- Top cover of a toy quadcopter and the surface the buyer sees first: glossy, with no fasteners in view.
- Datum: floor under the rotors' middle, nose to -y, z up.
- Lower body: rim at z 18.1, about 22 wide at the middle; nose face 27.5° from upright through y -26.4, z 14.2; round tail at y 30.
- Screw wells at (±6.2, -18.8) and (±6.2, 20.8): bore 2.96, floor z 18.1, rim z 18.9; 1.4 mm screws from below reach z 21.2.
- Four lugs pass through the flanks: 7.8 wide, 32° from x, top z 23.1, pivots at (±15.7, ±17.5).
- Video board beneath: 13 wide, top z 25.2.
- Folded propeller tips lie 8 from the centreline at y -9 and -17.5, undersides near z 27.
- Lights to show: two at (±6.3, -23.6), one at the tail, all just above z 18.9.
- Handled and crashed by children; 300,000 a year.

Gloss decides this part. ABS takes the shine of a polished cavity, but any thick spot behind a skin of 0.9 to 1.0 mm would show as a sink mark. So the four screw bosses are 3 mm across, and their 1.1 mm pilots are cored right up to the skin. Each stands free of the flank, tied to it by a 0.6 mm rib.

On a skin of even thickness the bosses would still miss the gloss. The flanks are 0.9 mm thick, but the roof over the bosses is 0.9 x 1.1 = 1.0 mm. Their walls are 0.98 mm where they meet it, and the largest circle that fits in that joint would be 1.0 + 0.98²/(4 x 1.0) = 1.24 mm, 24% over the skin, so four sinks would show. So the skin is thinned from underneath to 0.6 mm, in a band 0.6 mm wide round each boss and over its pilot. That brings the joint down to 0.6 + 0.98²/(4 x 0.6) = 1.0 mm, and so narrow a neck still fills. The joint is then as thick as the roof round it, but the thin band freezes first and can starve it, so the first mouldings must be checked for sinks in slanting light before the run starts.

The boss ends are about 2.86 mm across and nest in the wells, which locates the cover before the screws go in. The screws get 3.1 mm of thread from below.

The crown is 27.5 mm high at the middle, clear of the video board, and falls to 26.7 mm by y -12, under the folded blades. Notches clear the lugs by 0.1 mm. Two slanted eyes open over the front lights, and a 3 x 1.9 mm window behind the tail light. All these openings are shut-offs between core and cavity, so a plain two-plate mould will do.

The part in build123d (millimetres):

```python
"""Canopy."""

import math
from functools import cache
from build123d import *

PIVOT_X, PIVOT_Y = 15.7, 17.5
SEAM = 18.1  # canopy on lower body
PLAY = 0.1  # on each side of a moulded fit
WALL = 0.9  # ABS fills no thinner over a whole shell
HULL = [(-32, 8.3, 6.8, 19.8, 20.1, 7.9, 8.6), (-24, 9.8, 8.0, 23.5, 24.0, 8.8, 8.0), (-12, 10.7, 8.8, 26.1, 26.7, 9.5, 7.5),
        (0, 10.9, 9.1, 27.0, 27.5, 9.7, 7.4), (12, 10.8, 9.0, 26.2, 26.7, 9.5, 7.7), (22, 10.1, 8.4, 23.7, 24.2, 8.9, 8.8),
        (32, 8.6, 7.0, 19.4, 19.9, 7.8, 10.7)]
CREASE_R = 1.2
LENS_Y, LENS_Z, NOSE_TILT = -26.4, 14.2, 27.5  # middle of the nose panel, which looks down
TAIL_Y, TAIL_R, TAIL_LEAN = 30, 17, 12
EYE_X, EYE_Y, EYE_L, EYE_W, EYE_SILL = 7, -23.6, 2.9, 2.3, 21.7
SILL_L, SILL_OUT, SILL_H = 20, 0.35, 0.9  # ledge along the canopy's rim, between the lugs
LUG_ANGLE, LUG_W, LUG_TIP, LUG_ROOT = 32, 7.8, 4.6, 13
LUG_TOP = 23.1
LUG_INNER_X = 7.8  # inner end of the lugs' notches, before play
BOSS_D = 3
BOSS_SKIN, BOSS_BAND = 0.6, 0.6  # against sinks, the skin is this thin over each pilot and in a band this wide round its boss
RIB_T = 0.6
WELLS = [(s * 6.2, y) for y in (-18.8, 20.8) for s in (-1, 1)]  # canopy screws, driven from below
TAIL_WINDOW = (3, 1.9)  # behind the tail LED
SCREW_PILOT = 1.1
BOARD_T = 0.8
BOARD_TOP = SEAM + BOARD_T
LOW = (Align.CENTER, Align.CENTER, Align.MIN)
HIGH = (Align.CENTER, Align.CENTER, Align.MAX)
NOSE = Plane((0, LENS_Y, LENS_Z), x_dir=(1, 0, 0), z_dir=Vector(0, -1, 0).rotate(Axis.X, NOSE_TILT))


def post(d, z0, z1, draft=0.5):
    """A round boss or core pin that is d across at z0 and narrows toward z1."""
    tip = d - 2 * abs(z1 - z0) * math.tan(math.radians(draft))
    return Solid.make_cone(d / 2, tip / 2, abs(z1 - z0), Plane((0, 0, z0), z_dir=(0, 0, z1 - z0)))


def four(shape):
    """A shape of the corner at +x, +y, mirrored to all four."""
    pair = [shape, shape.mirror(Plane.YZ)]
    return pair + [s.mirror(Plane.XZ) for s in pair]


LUG = Location((PIVOT_X, PIVOT_Y, 0), (0, 0, LUG_ANGLE))


def beyond_tail(inset):
    """All that lies behind the tail, which is round in plan and leans in above and below the seam."""
    r, lean = TAIL_R - inset, 14 * math.tan(math.radians(TAIL_LEAN))
    with BuildPart() as ring:
        with BuildSketch(Plane.XZ.offset(TAIL_R - TAIL_Y)) as section:
            Polygon((r - lean, SEAM - 14), (40, SEAM - 14), (40, SEAM + 14), (r - lean, SEAM + 14), (r, SEAM), align=None)
        revolve(section.sketch, Axis((0, TAIL_Y - TAIL_R, 0), (0, 0, 1)), 180)
    return ring.part


@cache
def crown(inset=0.0):
    """The canopy's outer body, or the room at this depth under its skin; it runs 1 below the seam and past the nose."""
    sections = []
    for y, half, crease_x, crease_z, top, _, _ in HULL:
        sink = inset * math.hypot(1.1, y / 70)
        foot, crease = Vector(half - inset + 0.1, SEAM - 1), Vector(crease_x - 0.8 * inset, crease_z - 0.95 * sink)
        with BuildSketch(Plane.XZ.offset(-y)) as section:
            with BuildLine():
                flank = SagittaArc(foot, crease, -0.055 * (crease - foot).length)
                mirror(flank, Plane.YZ)
                ThreePointArc(crease, (0, top - sink), (-crease.X, crease.Y))
                Line(foot, (-foot.X, foot.Y))
            make_face()
            fillet(section.vertices().group_by(Axis.Y)[-1], CREASE_R - inset / 2)
        sections.append(section.sketch)
    with BuildPart() as body:
        loft(sections)
        add(beyond_tail(inset), mode=Mode.SUBTRACT)
    return body.part


def lug_plan(grow=0.0):
    with BuildSketch() as plan:
        with Locations(((LUG_TIP - LUG_ROOT) / 2, 0)):
            Rectangle(LUG_TIP + LUG_ROOT + 2 * grow, LUG_W + 2 * grow)
        fillet(plan.vertices().group_by(Axis.X)[-1], 3.3 + grow)
    return plan.sketch


def eye(grow, z, out=0.0):
    with BuildSketch(Plane.XY.offset(z)) as plan:
        with Locations((EYE_X, EYE_Y)):
            long, wide = EYE_L / 2 + grow, EYE_W / 2 + grow
            Polygon((0, -long), (wide + out, 0.5 - long), (wide + out, long - 0.8), (0.3, long), (-wide, -0.4), align=None)
        fillet(plan.vertices(), 0.4)
    return plan.sketch


def eye_windows():
    """The two openings over the front LEDs."""
    with BuildPart() as window:
        loft([eye(0, SEAM + 2, -0.4), eye(0.05, EYE_SILL, -0.4)])
        loft([eye(0.1, EYE_SILL, 1.2), eye(0.15, 23.2, 1.2), eye(0.9, 24.8, 1.2)], ruled=True)
    return [window.part, window.part.mirror(Plane.YZ)]


def lug_notches():
    with BuildPart() as notch:
        extrude(lug_plan(PLAY).moved(LUG * Location((0, 0, SEAM - 2))), LUG_TOP + PLAY - SEAM + 2)
        fillet(notch.edges().group_by(Axis.Z)[-1], 1)
        split(bisect_by=Plane.YZ.offset(LUG_INNER_X - PLAY))
    return four(notch.part)


def tail_window():
    with BuildPart() as window:
        with Locations((0, TAIL_Y, SEAM - 1)):
            Box(TAIL_WINDOW[0], 4, TAIL_WINDOW[1] + 1, align=LOW)
    return window.part


def core_pins(d):
    """Four pins on the screws' axes, d across at the seam, that end under the thinned skin."""
    with BuildPart() as pins:
        with Locations(*WELLS):
            add(post(d, SEAM, SEAM + 8))
        add(crown(BOSS_SKIN / 1.1), mode=Mode.INTERSECT)  # the crown's roof sinks by 1.1 times its inset
    return pins.part


with BuildPart() as fittings:  # four free screw bosses, each tied to the flank by a thin rib
    with Locations(*WELLS):
        add(post(BOSS_D, SEAM + 8, SEAM))
    chamfer(fittings.edges().group_by(Axis.Z)[0], 0.2)
    with BuildSketch(Plane.XY.offset(BOARD_TOP + 2 * PLAY)):
        with Locations(*[(x + math.copysign(3, x), y) for x, y in WELLS]):
            Rectangle(4, RIB_T)
    extrude(amount=7, taper=-0.5)
    add(crown(WALL / 2), mode=Mode.INTERSECT)
with BuildPart() as sill:
    add(crown(-SILL_OUT))
    with Locations((0, 0, SEAM + SILL_H)):
        Box(40, SILL_L, 3, align=HIGH, mode=Mode.INTERSECT)
with BuildPart() as canopy:
    add([crown(), sill.part])
    add(crown(WALL), mode=Mode.SUBTRACT)
    split(bisect_by=Plane.XY.offset(SEAM))
    split(bisect_by=NOSE, keep=Keep.BOTTOM)
    add(core_pins(BOSS_D + 2 * BOSS_BAND + 0.1), mode=Mode.SUBTRACT)  # thins the skin before the bosses join it
    add(fittings.part)
    add([*lug_notches(), tail_window()], mode=Mode.SUBTRACT)
    add(eye_windows(), mode=Mode.SUBTRACT)
    add(core_pins(SCREW_PILOT), mode=Mode.SUBTRACT)  # the pilots core the bosses out up to the skin

result = canopy.part
```
